Dust along skirting boards lies outside the reach of the robot's suction mouth. This part turns under the robot's edge and flicks it inward.

Heights are from the floor. The drive shaft is upright, 26 mm inside the robot's outline. It ends in a hexagon 4.9 mm across flats, from 17.8 down to 13.0, with a blind hole of 1.75 mm in its end. The shell round it has a hole of 14.6 mm at height 13.6, and its underside rises to 15 at a radius of 16, except toward the robot's middle, where it comes down to 12 from 20 mm out. From 40 mm out, a guard toward the robot's middle comes down to 8. A tyre touches the floor about 100 mm away.

We want at least 50 mm of reach past the outline, at 180 rpm. The drive stalls at 0.12 N m. It will meet chair legs, cables and hair, and owners replace it when worn. 100,000 a year.

The reach has to exceed 26 + 50 = 76 mm and stay short of the tyre, so I take 81 mm. Bristles do the sweeping, but bristles that long would droop. Three flexible arms therefore carry them out to 50 mm, and three nylon tufts cover the rest, spreading to 15 mm at their tips.

TPU bends round chair legs and springs back. It is moulded over the tufts, which sit 5 mm deep in the arms. Each arm is 5.5 mm wide and 2.6 mm thick and slopes from the hub until its underside is 2.5 mm above the floor, which takes it under the guard. The tightest place is 20 mm out, where its top is at 11.6 and clears the shell by 0.4 mm. If one arm catches at its tip, the stall gives 0.12 / 0.05 = 2.4 N and 2.4 × 43 / 13.1 = 8 MPa at its root.

The hub takes the hexagon over its full 4.8 mm. One screw from below holds it, with its head sunk 1.6 mm into the hub, so the owner can change the brush.

The model, in CadQuery:

```python
"""Side brush."""

import math
import cadquery as cq

SMALL_CLEAR = 2.4
SIDE_ARM = 50.0
SIDE_REACH = 81.0
SIDE_HUB_Z = 10.1
SIDE_BOX_Z = 43.5

SIDE_SHAFT_END = SIDE_BOX_Z - SIDE_HUB_Z - 2.9
SIDE_HUB_H, SIDE_SEAT_Z = 7.7, SIDE_HUB_Z + 1.6
ARM_LINE = [(6, 11.5), (15, 11.1), (26, 9.0), (38, 6.5), (SIDE_ARM, 3.8)]
TUFT_SECTIONS = [(SIDE_ARM - 5, 3.4, 1.2, 4.9), (SIDE_ARM + 2, 3.6, 1.2, 3.35), (SIDE_ARM + 12, 7.5, 1.6, 1.9), (SIDE_REACH, 15, 1.2, 0.7)]  # reach, width, thickness, height


def make_tuft():
    sections = [cq.Workplane("YZ", origin=(x, 0, z)).rect(w, h).val() for x, w, h, z in TUFT_SECTIONS]
    return cq.Workplane(obj=cq.Solid.makeLoft(sections, True))


def make_arm():
    upper, lower = ([(r, z + t) for r, z in ARM_LINE] for t in (1.3, -1.3))
    profile = (
        cq.Sketch()
        .spline(upper)
        .segment(upper[-1], lower[-1])
        .spline(lower)
        .segment(lower[0], upper[0])
        .assemble()
    )
    return cq.Workplane("XZ").placeSketch(profile).extrude(2.75, both=True)


def make_side_brush():
    part = (
        cq.Workplane("XZ", origin=(0, 0, SIDE_HUB_Z))
        .polyline([(0, 0), (6, 0), (7, 0.8), (6.95, 3.1), (5, 3.1), (4.9, SIDE_HUB_H), (0, SIDE_HUB_H)])
        .close()
        .revolve(360, (0, 0, 0), (0, 1, 0))
    )
    arm, tuft = make_arm(), make_tuft()
    for k in range(3):
        part = part.union(arm.rotate((0, 0, 0), (0, 0, 1), 120 * k))

    hub_top = SIDE_HUB_Z + SIDE_HUB_H
    socket = (
        cq.Workplane("XY", origin=(0, 0, hub_top))
        .polygon(6, 2 * 4.9 / math.sqrt(3))
        .extrude(SIDE_BOX_Z - SIDE_SHAFT_END - hub_top, taper=0.6)
    )
    foot = cq.Workplane("XY", origin=(0, 0, SIDE_HUB_Z))
    part = (
        part.cut(socket)
        .cut(foot.circle(SMALL_CLEAR / 2).extrude(4))
        .cut(foot.circle(5 / 2).extrude(SIDE_SEAT_Z - SIDE_HUB_Z))
    )
    for k in range(3):
        part = part.cut(tuft.rotate((0, 0, 0), (0, 0, 1), 120 * k))
    return part


result = make_side_brush()
```
